The hoist cord of a claw crane, braided nylon of 1.5 mm, turns through about 180 degrees on this part and must run with its centreline 9.75 mm from the axis. The part spins freely at about 200 rpm on a fixed steel journal, 5.95 mm in diameter and 6.2 mm long between a shoulder and a clip, without oil. A fixed guard stands 12.1 mm from the axis and together with the part has to keep slack cord from jumping off; the cord pulls 13 N in play and 80 N at stall, and 1,000 parts are needed a year.

Acetal runs dry on steel, so the pulley can be its own bearing, with no bush to press in. In play the journal carries 2 × 13 = 26 N on about 5.95 × 5.4 mm, which is 0.8 MPa and mild at this speed. At 1,000 a year it is turned from bar; a mould wouldn't pay.

The groove's root is 18 mm across, which puts the 1.5 mm cord's centre at 9.75 mm. Its bottom is round with a 1.5 mm radius, so the cord lies freely and isn't pinched.

The rim is 23 mm across. The groove is therefore 2.5 mm deep, more than the cord's thickness, and the rim passes the guard at 0.6 mm, too narrow for the cord to get through.

The width of 6 mm leaves 0.2 mm of end play. The 6.1 mm bore has small lead-ins at both mouths.

The part in FreeCAD (millimetres):

```python
"""Pulley."""

import FreeCAD as App
import Part
from FreeCAD import Vector

LOOSE_BORE = 6.1
PULLEY_D, PULLEY_ROOT, PULLEY_W, PULLEY_GROOVE = 23, 18, 6, 1.5


def turned(profile):
    """Revolves (radius, z) points about Z."""
    points = [Vector(r, 0, z) for r, z in profile]
    face = Part.Face(Part.makePolygon(points + points[:1]))
    return face.revolve(Vector(0, 0, 0), Vector(0, 0, 1), 360)


def bore(d, z0, z1, lead=0.3):
    """A through bore on Z, with a lead-in at each mouth."""
    return turned([(0, z0), (d / 2 + lead, z0), (d / 2, z0 + lead), (d / 2, z1 - lead), (d / 2 + lead, z1), (0, z1)])


def barrel(d, z0, z1, edge=0.4):
    return turned([(0, z0), (d / 2 - edge, z0), (d / 2, z0 + edge), (d / 2, z1 - edge), (d / 2 - edge, z1), (0, z1)])


def cove(root_d, r, z):
    """A round-bottomed groove, with straight flanks above its centre."""
    root, outside = root_d / 2, root_d / 2 + 10
    low, high = Vector(root + r, 0, z - r), Vector(root + r, 0, z + r)
    bottom = Part.Arc(low, Vector(root, 0, z), high).toShape()
    flanks = Part.makePolygon([high, Vector(outside, 0, z + r), Vector(outside, 0, z - r), low])
    face = Part.Face(Part.Wire([bottom] + flanks.Edges))
    return face.revolve(Vector(0, 0, 0), Vector(0, 0, 1), 360)


part = barrel(PULLEY_D, 0, PULLEY_W, 0.3)
part = part.cut(cove(PULLEY_ROOT, PULLEY_GROOVE, PULLEY_W / 2))
part = part.cut(bore(LOOSE_BORE, 0, PULLEY_W))

result = part
Part.show(result)
```
